This piece holds the stump of a right arm and joins an upper-arm cuff to an artificial hand. Thirty a year are needed.

Datum: middle of the wrist's axis.
- Elbow axis 180 mm behind, turned 95° from the wrist's. The cuff's arms have their inner faces 44.8 mm each side. Elbow 62 mm across; bend 120°.
- The palm's ears are 7 mm thick, of 9.5 mm radius about a point 1.5 mm behind the axis, inner faces 30.5 mm each side; its rear face is 10 mm ahead. The wrist must stay straight.
- At all four joints an 11.8 mm hub enters from outside by 3.8 mm, held by a pin from inside with an 11 × 6 × 1.3 mm head.
- Five 1 mm cords, 400 N together, leave the palm 22 mm from the wrist's axis. They run along the outer side to a guide on the cuff, 13 mm behind and 20 mm below the elbow axis.
- Pull on the hand: 110 N.
- A strap with a 16 mm tongue holds the stump.

The cords try to fold the wrist with 400 N × 22 mm, nearly 9 N m. Each wrist eye therefore carries a C-shaped wall that cradles the palm's ear with 0.1 mm of play, and a floor that butts against the palm. A web ties the two eyes together.

The body is an open U of PLA, printed open side up so that layers run from elbow to wrist, along the pull. Its wall is 3.5 mm and thickens to about 6.7 mm at the elbow eyes, which take the cords' force. These eyes are 7 mm thick and leave 75 mm between them for the elbow.

A tube of 4.6 mm bore guides the cords; its pointed roof prints without support. Under the outer eye a groove 4 mm deep catches them in the second half of the bend, on an arm of 9.3 mm, so 400 N asks 3.7 N m of the wearer. Six slots of 17 × 5 mm along each rim take the strap's tongue. The hubs' seats are drilled.

CAD program (CadQuery, mm):

```python
"""Right forearm."""

import math
import cadquery as cq

SIDE_PLAY = 0.3
RUN_PLAY = 0.4  # across the recess for a pin's head and the hole for its barbs
STOP_GAP = 0.1
LEAD_IN = 0.4
HEAD_W, HEAD_H, HEAD_L, BARB_W = 11, 6, 1.4, 8.2  # the hinge pin of elbow and wrist; it only keeps the hub in
EYE_T, ARM_T = 7, 7  # the inner and the outer member of elbow and wrist
HUB_BORE, HUB_SEAT, DRILL_POINT = 12, 3.7, 118
CORD_D = 1
BUNDLE_D = 2.7 * CORD_D  # five side by side
PALM_REAR = 10
EAR_R, EAR_IN = 9.5, 30.5
EAR_CROWN = 1.5  # the ears are so much deeper behind their bores, where a pull bears
FOREARM_L = 180
WRIST_TURN = 95  # from the elbow's axis to the wrist's
SHELL_T, SHELL_R, REAR_EDGE_R = 3.5, 27, 1
EYE_R, EYE_OUT = 12, 44.5
COLLAR_X, COLLAR_CORNER, COLLAR_STEP = -20, 20, 0.5
COLLAR_EDGE, COLLAR_RADIUS, COLLAR_Y = ((-40, 10), (-14, 17), (-11, 40), (20, 40), (20, 10)), 12, (-45, -8)  # from the side, where the outer rim sweeps up to the upper wrist eye
WEB_X, WEB_EDGE, WEB_RADIUS = 1, 8, 7
GUSSET = ((11, 32), (14, 18), (EAR_IN - SIDE_PLAY - EYE_T, 5), (32, 5), (32, 32))
GUSSET_RUN = ((COLLAR_X + 1, 12), (-7, 0), (WEB_X + 1, 0))
ELBOW_SECTION = (-FOREARM_L + 2, -44.2, 44, -34, 44, 2, 2, 14)
MAIN_SECTION = (-166, -42.5, 40, -33.5, 44, 18, 22, 14)
WRIST_SECTION = (PALM_REAR - STOP_GAP, -20, 47, -31, 31, 18, 22, 22)
HAUNCH_SECTION, HAUNCH_END = (MAIN_SECTION[0], -43.6, 42.8, -34, 44, 8, 10, 14), -143  # the wall thickens toward the eyes, which carry the cords' pull
RIMS = ((-190, 57, 63), (-160, 55, 55), (-120, 55, 41), (-80, 56, 27), (-40, 61, 13), (20, 69, -7))
STRAP_SLOT, STRAP_SLOT_PITCH, STRAP_SLOTS, STRAP_SLOT_X, STRAP_SLOT_EDGE = (17, 5), 22, 6, -151, 6
SOCKET_R, SOCKET_FLOOR, SOCKET_BOSS_R = 15, 3, 9
TUBE_D, TUBE_BORE, TUBE_MOUTH, TUBE_OFF = 9.5, 4.6, 7, 3
ROOF_SLOPE = 50  # a lying bore has a pointed roof, and prints without support
TUBE_ENDS = ((-140, 24), (-18, 24))  # x, and how far below the outer rim
HEEL_R, HEEL_DEPTH, HEEL_ARC = 2, 4, 120  # the round groove under the outer eye, in which the cords lie from 65 degrees to the full bend


def polar(r, degrees, centre=(0, 0)):
    return (centre[0] + r * math.cos(math.radians(degrees)), centre[1] + r * math.sin(math.radians(degrees)))


def blend(a, b, share):
    return tuple(p + (q - p) * share for p, q in zip(a, b))


def between(rows, x):
    """The row at x, between the two rows whose first numbers lie on either side of it."""
    a, b = next(pair for pair in zip(rows, rows[1:]) if x <= pair[1][0])
    return blend(a, b, (x - a[0]) / (b[0] - a[0]))


def tongue(plane, r, length):
    """A half circle round the plane's origin, with straight sides from there along x."""
    return (
        cq.Workplane(plane)
        .moveTo(0, -r)
        .lineTo(length, -r)
        .lineTo(length, r)
        .lineTo(0, r)
        .threePointArc((-r, 0), (0, -r))
        .close()
    )


def mouth(place, inward, d):
    """A funnel, d across at the face, over which a cord slides into its passage."""
    inward = inward.normalized()
    return cq.Solid.makeCone(d / 2 + 0.3, d / 2 - 1.2, 2.5, place - inward * 0.5, inward)


def teardrop(workplane, d):
    """A round bore under a pointed roof."""
    right, left = polar(d / 2, 90 - ROOF_SLOPE), polar(d / 2, 90 + ROOF_SLOPE)
    return (
        workplane.moveTo(*right)
        .lineTo(0, d / 2 / math.cos(math.radians(ROOF_SLOPE)))
        .lineTo(*left)
        .threePointArc((0, -d / 2), right)
        .close()
    )


def upright(a, b):
    """The plane across the line from a to b, with its y upward."""
    along = b - a
    return cq.Plane(a, cq.Vector(0, 0, 1).cross(along), along)


def wrap(centre, r, far, way):
    """The angle round a circle at which a taut cord leaves it for a far point: way 1 on a cord that runs anticlockwise to there."""
    toward = math.degrees(math.atan2(far[1] - centre[1], far[0] - centre[0]))
    return toward - way * math.degrees(math.acos(r / math.dist(centre, far)))


def head_recess(way_in):
    return cq.Workplane("XY").box(
        way_in + HEAD_L, HEAD_W + RUN_PLAY, HEAD_H + RUN_PLAY, centered=(False, True, True)
    ).translate((-way_in, 0, 0))


def hub_seat():
    """The room in an eye: the head's recess, a hole that lets the barbs pass, and the drilled seat of the hub with its lead-in."""
    hole, hub, floor = (BARB_W + RUN_PLAY) / 2, HUB_BORE / 2, EYE_T - HUB_SEAT
    ledge = floor - (hub - hole) / math.tan(math.radians(DRILL_POINT / 2))
    return (
        cq.Workplane("XY")
        .polyline([(0, 0), (0, hole), (ledge, hole), (floor, hub), (EYE_T - LEAD_IN, hub), (EYE_T + LEAD_IN, hub + 2 * LEAD_IN), (EYE_T + LEAD_IN, 0)])
        .close()
        .revolve(360, (0, 0, 0), (1, 0, 0))
        .union(head_recess(8))
    )


def hinge_pins(out):
    """A joint's two pins from the middle of its axis, each with its slit along the arm."""
    return [
        cq.Location((0, way * out, 0), (0, 0, 1), 90 * way) * cq.Location((0, 0, 0), (1, 0, 0), 90)
        for way in (1, -1)
    ]


def section_at(x):
    row = blend(MAIN_SECTION, WRIST_SECTION, (x - MAIN_SECTION[0]) / (WRIST_SECTION[0] - MAIN_SECTION[0]))
    return (*row[:-1], MAIN_SECTION[-1])


def collar_at(x):
    return (*section_at(x)[:-1], between(((COLLAR_X, COLLAR_CORNER), (PALM_REAR + 1, WRIST_SECTION[-1])), x)[1])


def shell_section(row, inset=0.0):
    x, outer, inner, floor, top, *flares, corner = row

    def wall(way, z):
        flare = math.radians(flares[way > 0])
        return ((inner if way > 0 else outer) + way * (z * math.tan(flare) - inset / math.cos(flare)), z)

    points = (wall(-1, floor + inset), wall(1, floor + inset), wall(1, top - inset), wall(-1, top - inset))
    face = cq.Face.makeFromWires(cq.Wire.makePolygon([cq.Vector(*point) for point in points], close=True))
    for point, radius in zip(points, (SHELL_R, SHELL_R, corner, corner)):
        nearest = min(face.Vertices(), key=lambda v: math.dist(v.toTuple()[:2], point))
        face = face.fillet2D(radius - inset, [nearest])
    return face.outerWire().moved(cq.Location(cq.Plane.named("YZ", (x, 0, 0))))


def floor_edge(x, way):
    _, outer, inner, floor, _, *flares, _ = section_at(x)
    flare = math.radians(flares[way > 0])
    return (inner if way > 0 else outer) + way * (floor * math.tan(flare) - SHELL_R * math.tan(math.pi / 4 - flare / 2))


def round_wall(x, way, run):
    """The point on the shell's outer face so far round from the floor's outer (-1) or inner (1) edge, and the face's normal."""
    floor_w = floor_edge(x, 1) - floor_edge(x, -1)
    if run < -floor_w:
        return round_wall(x, -way, -run - floor_w)
    _, _, _, floor, _, *flares, _ = section_at(x)
    turn = min(max(run / SHELL_R, 0), math.radians(90 - flares[way > 0]))
    normal = cq.Vector(0, way * math.sin(turn), -math.cos(turn))
    onward = cq.Vector(0, way * math.cos(turn), math.sin(turn))
    return cq.Vector(x, floor_edge(x, way), floor + SHELL_R) + normal * SHELL_R + onward * (run - SHELL_R * turn), normal


def below_rim(x, way, below):
    return round_wall(x, way, between(RIMS, x)[1 + (way > 0)] - below)


def opening(x0, x1):
    """All that lies beyond the two rims."""
    wires = []
    for k in range(9):
        x = x0 + (x1 - x0) * k / 8
        (outer, n_out), (inner, n_in) = below_rim(x, -1, 0), below_rim(x, 1, 0)
        a, b = outer + n_out * 5, inner + n_in * 6
        points = [a, outer - n_out * 12, inner - n_in * 9, b, cq.Vector(x, 75, b.z), cq.Vector(x, 75, 60), cq.Vector(x, a.y - 8, 60)]
        wires.append(cq.Wire.makePolygon(points, close=True))
    return cq.Workplane(obj=cq.Solid.makeLoft(wires))


def tube_ends():
    return [point + normal * TUBE_OFF for point, normal in (below_rim(x, -1, below) for x, below in TUBE_ENDS)]


def to_wrist(part):
    return part.rotate((0, 0, 0), (1, 0, 0), WRIST_TURN)


def socket_pedestal(way):
    """It fills the wedge between a socket's floor and the collar's outer face."""
    pedestal = (
        cq.Workplane("XZ", origin=(0, -way * (EAR_IN - SIDE_PLAY - SOCKET_FLOOR), 0))
        .moveTo(-SOCKET_R, 0)
        .lineTo(WRIST_SECTION[0], 0)
        .lineTo(WRIST_SECTION[0], SOCKET_R)
        .lineTo(0, SOCKET_R)
        .threePointArc(polar(SOCKET_R, 135), (-SOCKET_R, 0))
        .close()
        .extrude(-way * SOCKET_R)
    )
    return to_wrist(pedestal)


def wrist_eye(way):
    """An eye with a socket round the palm's ear and a floor that butts against the palm, which lock the wrist; and the room for that ear."""
    face, fit = cq.Plane.named("XZ", (0, -way * (EAR_IN - SIDE_PLAY), 0)), EAR_R + STOP_GAP
    floor = cq.Plane.named("XZ", (0, -way * (EAR_IN - SIDE_PLAY - SOCKET_FLOOR), 0))
    boss = cq.Workplane(face).circle(SOCKET_BOSS_R).extrude(-way * EYE_T)
    eye = tongue(floor, SOCKET_R, WRIST_SECTION[0]).extrude(way * (SOCKET_FLOOR + ARM_T)).union(boss)
    room = (
        cq.Workplane(face)
        .moveTo(-EAR_CROWN, -fit)
        .lineTo(20, -fit)
        .lineTo(20, 20)
        .lineTo(1, 20)
        .lineTo(1, fit)
        .lineTo(-EAR_CROWN, fit)
        .threePointArc((-EAR_CROWN - fit, 0), (-EAR_CROWN, -fit))
        .close()
        .extrude(way * (ARM_T + 1))
    )
    return to_wrist(eye), to_wrist(room)


def collar_fill(wire, stations):
    """A rib inside the collar, from a sketch along the wrist's axis and outward from it; at each station it lies so far out."""
    rib = cq.Solid.makeLoft([wire.moved(cq.Location((x, 0, out))) for x, out in stations], True)
    collar = cq.Solid.makeLoft([shell_section(collar_at(x), SHELL_T / 2) for x in (COLLAR_X, PALM_REAR + 1)], True)
    return to_wrist(cq.Workplane(obj=rib)).intersect(cq.Workplane(obj=collar))


def collar_web():
    half = EAR_IN - SIDE_PLAY - EYE_T
    web = (
        cq.Workplane("YZ")
        .moveTo(half, 0)
        .lineTo(EAR_IN, 0)
        .lineTo(EAR_IN, EAR_IN)
        .lineTo(-EAR_IN, EAR_IN)
        .lineTo(-EAR_IN, 0)
        .lineTo(-half, 0)
        .lineTo(-half, WEB_EDGE - WEB_RADIUS)
        .tangentArcPoint((WEB_RADIUS, WEB_RADIUS))
        .lineTo(half - WEB_RADIUS, WEB_EDGE)
        .tangentArcPoint((WEB_RADIUS, -WEB_RADIUS))
        .close()
    )
    return collar_fill(web.val(), ((WEB_X, 0), (WRIST_SECTION[0], 0)))


def cord_relief():
    """The groove under the outer eye, and from there to the tube the room through which the cords swing as the elbow bends."""
    tube, middle = tube_ends()[0], EYE_T / 2 - EYE_OUT
    r, lying = EYE_R - HEEL_DEPTH + HEEL_R, EYE_R - HEEL_DEPTH + BUNDLE_D / 2
    leaves = wrap((-FOREARM_L, 0), lying, (tube.x, tube.z), 1)
    x, z = polar(r, leaves, (-FOREARM_L, 0))
    heel, end = cq.Vector(x, middle, z), tube - cq.Vector(1.5, 0, r - lying)
    relief = (
        cq.Workplane(upright(heel, end))
        .workplane(offset=-1)
        .center(HEEL_R - SIDE_PLAY - EYE_R / 2, HEEL_R + STOP_GAP - EYE_R)
        .placeSketch(cq.Sketch().rect(EYE_R, 2 * EYE_R).vertices().fillet(HEEL_R))
        .extrude((end - heel).Length + 1)
    )
    across = cq.Plane(
        heel,
        heel - cq.Vector(-FOREARM_L, middle, 0),
        cq.Vector(-math.sin(math.radians(leaves)), 0, math.cos(math.radians(leaves))),
    )
    groove = tongue(across, HEEL_R, HEEL_DEPTH).revolve(HEEL_ARC, (-r, 0, 0), (-r, 1, 0))
    return relief, groove


def make_right_forearm():
    haunch_end, collar_foot = (between((MAIN_SECTION, collar_at(COLLAR_X)), x) for x in (HAUNCH_END, COLLAR_X - COLLAR_STEP))
    outside = ((ELBOW_SECTION, 0), (HAUNCH_SECTION, 0), (haunch_end, 0), (collar_foot, 0), (collar_at(COLLAR_X), -COLLAR_STEP), (collar_at(WRIST_SECTION[0]), 0))
    inside = (((ELBOW_SECTION[0] - 1, *ELBOW_SECTION[1:]), EYE_T - SIDE_PLAY), (MAIN_SECTION, SHELL_T), (collar_at(COLLAR_X), SHELL_T), (collar_at(WRIST_SECTION[0] + 1), SHELL_T))
    start, end = tube_ends()
    along, normal = end - start, below_rim(COLLAR_X, -1, TUBE_ENDS[1][1])[1]
    tube = cq.Plane(start, along.cross(along.cross(normal)), along)
    corner = (COLLAR_EDGE[1][0], sum(COLLAR_Y) / 2, COLLAR_EDGE[1][1])
    collar = (
        cq.Workplane("XZ", origin=(0, COLLAR_Y[1], 0))
        .polyline(COLLAR_EDGE)
        .close()
        .extrude(COLLAR_Y[1] - COLLAR_Y[0])
        .edges("|Y")
        .edges(cq.selectors.NearestToPointSelector(corner))
        .fillet(COLLAR_RADIUS)
    )

    forearm = cq.Workplane(obj=cq.Solid.makeLoft([shell_section(*row) for row in outside], True))
    forearm = forearm.union(tongue(tube, TUBE_D / 2, 6).extrude(along.Length))
    for way in (1, -1):
        forearm = forearm.union(socket_pedestal(way))
    forearm = forearm.cut(cq.Workplane(obj=cq.Solid.makeLoft([shell_section(*row) for row in inside], True)))
    gusset = cq.Wire.makePolygon([cq.Vector(0, y, z) for y, z in GUSSET], close=True)
    forearm = forearm.union(collar_fill(gusset, GUSSET_RUN))
    forearm = forearm.cut(opening(-FOREARM_L - 2, PALM_REAR + 2).cut(collar))
    forearm = forearm.union(collar_web())
    bore = teardrop(cq.Workplane(upright(start, end)).workplane(offset=-1), TUBE_BORE).extrude(along.Length + 2)
    forearm = forearm.cut(bore).cut(mouth(start, along, TUBE_MOUTH)).cut(mouth(end, along * -1, TUBE_MOUTH))

    # the rear edge falls away from the eyes
    under, foot = (-FOREARM_L + 1, 2 - EYE_R), (-FOREARM_L + 12, -40)
    rear = (
        cq.Workplane("XZ", origin=(0, 60, 0))
        .moveTo(*foot)
        .lineTo(-FOREARM_L - 5, foot[1])
        .lineTo(-FOREARM_L - 5, under[1])
        .lineTo(*under)
        .radiusArc(foot, 60)
        .close()
        .extrude(120)
    )
    floor_edges = cq.selectors.BoxSelector((-FOREARM_L, -SHELL_T, -40), (MAIN_SECTION[0] - 1, SHELL_T, 0))
    forearm = forearm.cut(rear).edges(floor_edges).fillet(REAR_EDGE_R)

    slot = cq.Sketch().rect(*STRAP_SLOT).vertices().fillet(2)
    for way in (-1, 1):  # strap slots
        for k in range(STRAP_SLOTS):
            x = STRAP_SLOT_X + k * STRAP_SLOT_PITCH
            (middle, out), (ahead, _) = below_rim(x, way, STRAP_SLOT_EDGE), below_rim(x + 1, way, STRAP_SLOT_EDGE)
            onward = (ahead - middle).normalized()
            out = (out - onward * out.dot(onward)).normalized()
            plane = cq.Plane(middle - out * (2 * SHELL_T), onward, out)
            forearm = forearm.cut(cq.Workplane(plane).placeSketch(slot).extrude(4 * SHELL_T))

    for y in (EYE_T - EYE_OUT, EYE_OUT):  # elbow eyes
        forearm = forearm.union(cq.Workplane("XZ", origin=(-FOREARM_L, y, 0)).circle(EYE_R).extrude(EYE_T))
    eyes, rooms = zip(wrist_eye(1), wrist_eye(-1))
    for eye in eyes:
        forearm = forearm.union(eye)
    for room in (*rooms, *cord_relief()):
        forearm = forearm.cut(room)

    seat = hub_seat().val()
    wrist, elbow = cq.Location((0, 0, 0), (1, 0, 0), WRIST_TURN), cq.Location((-FOREARM_L, 0, 0))
    wrist_pins = [wrist * place for place in hinge_pins(EAR_IN - SIDE_PLAY - EYE_T)]
    elbow_pins = [elbow * place for place in hinge_pins(EYE_OUT - EYE_T)]
    for place in (*wrist_pins, *elbow_pins):
        forearm = forearm.cut(cq.Workplane(obj=seat.moved(place)))
    return forearm


result = make_right_forearm()
```
